Three filter layers of a coffee press are clamped together on this piece, which the user screws onto the plunger rod by hand.

Datum: the underside of the bottom plate's hub.
- Bottom plate: 0.6 mm thick, with a hexagon hole 7.2 mm across flats. Above it is a recess 0.5 mm deep, at least 9 mm wide. The stud is fixed here for good and must not turn or stand above the recess.
- Mesh and top plate have 6.3 mm holes and reach up to 1.9 mm. The stud centres them.
- A nut above them is bored 6.5 mm, with its ceiling at 10.9 mm. Don't touch the ceiling.
- The rod's M4 end comes down to 5.4 mm. It must engage at least 4 mm and never bottom.
- Up to 5 mm is free below the datum.

The joint carries the hand-tight clamping and a 33 N pull when the plunger is lifted. Hot coffee; 100,000 a year.

Cold heading in stainless 304 gives head, neck and shank with little waste; then the blank is drilled and tapped. It is drawn as it is after staking: the neck fills the 7.2 mm hexagon, which stops it turning, and its top has spread to a collar of 8.8 mm, as high as the recess is deep. The nut thus clamps on solid metal.

The head, 9.5 mm wide and 1.8 mm high, carries the plate when the plunger is lifted. The 6 mm shank centres the layers with 0.15 mm of play a side and leaves a 1 mm wall round the M4 thread, a section of π/4 × (6² − 4²) = 15.7 mm². The 33 N pull alone is only 2.1 MPa; the clamping counts for more. Some 1 N·m by hand gives about 1000 / (0.2 × 4) = 1250 N, and with the pull 1283 N, or 82 MPa. Annealed 304 yields at about 205 MPa, so the wall holds.

The shank ends at 10.2 mm, 0.7 mm short of the nut's ceiling. The rod enters 4.8 mm; tapping runs 7 mm deep and drilling 9.5 mm, so it cannot bottom. A countersink starts the thread. Stainless on stainless may gall, which is a risk to test.

CAD program (CadQuery, mm):

```python
"""Centre stud. Staking swells the neck into the cross plate's hole and spreads its top to a collar.

Z = 0 is the underside of the head, 1.8 mm below the brief's datum. The cross plate is the brief's bottom plate.
"""

from math import pi, radians, sqrt, tan
import cadquery as cq

SHEET = 0.6
THREAD = 4
TAP_DRILL = 3.3
HEAD_D, HEAD_H, HEAD_EDGE = 9.5, 1.8, 0.6
SHANK_D, STUD_H = 6, 12
NECK_AF, HEX_AF = 7, 7.2  # the hexagon neck as headed, and its hole in the cross plate
COLLAR_D, COLLAR_H = 8.8, 0.5  # staked flush with the plate's top, so that the nut clamps on solid metal
NECK_H = (SHEET * (sqrt(12) * HEX_AF**2 - pi * SHANK_D**2) + COLLAR_H * pi * (COLLAR_D**2 - SHANK_D**2)) / (sqrt(12) * NECK_AF**2 - pi * SHANK_D**2)
STUD_TAPPED, STUD_DRILLED = 7, 9.5
ROD_D = 4.5
staked = True

stud = cq.Workplane("XY").circle(HEAD_D / 2).extrude(HEAD_H).edges("<Z").fillet(HEAD_EDGE)
stud = stud.union(cq.Workplane("XY").circle(SHANK_D / 2).extrude(STUD_H))
neck = (
    cq.Workplane("XY", origin=(0, 0, HEAD_H))
    .polygon(6, (HEX_AF if staked else NECK_AF) * 2 / sqrt(3))
    .extrude(SHEET if staked else NECK_H)
)
stud = stud.union(neck)
if staked:
    collar = cq.Workplane("XY", origin=(0, 0, HEAD_H + SHEET)).circle(COLLAR_D / 2).extrude(COLLAR_H)
    stud = stud.union(collar)

floor = STUD_H - STUD_DRILLED
drill = (
    cq.Workplane("XZ")
    .polyline([(0, floor - TAP_DRILL / 2 / tan(radians(59))), (TAP_DRILL / 2, floor), (TAP_DRILL / 2, STUD_H), (0, STUD_H)])
    .close()
    .revolve(360, (0, 0), (0, 1))
)
stud = stud.cut(drill)

result = (
    stud.faces(">Z")
    .workplane(origin=(0, 0, STUD_H))
    .cskHole(THREAD, ROD_D, 90, depth=STUD_TAPPED)
)
```
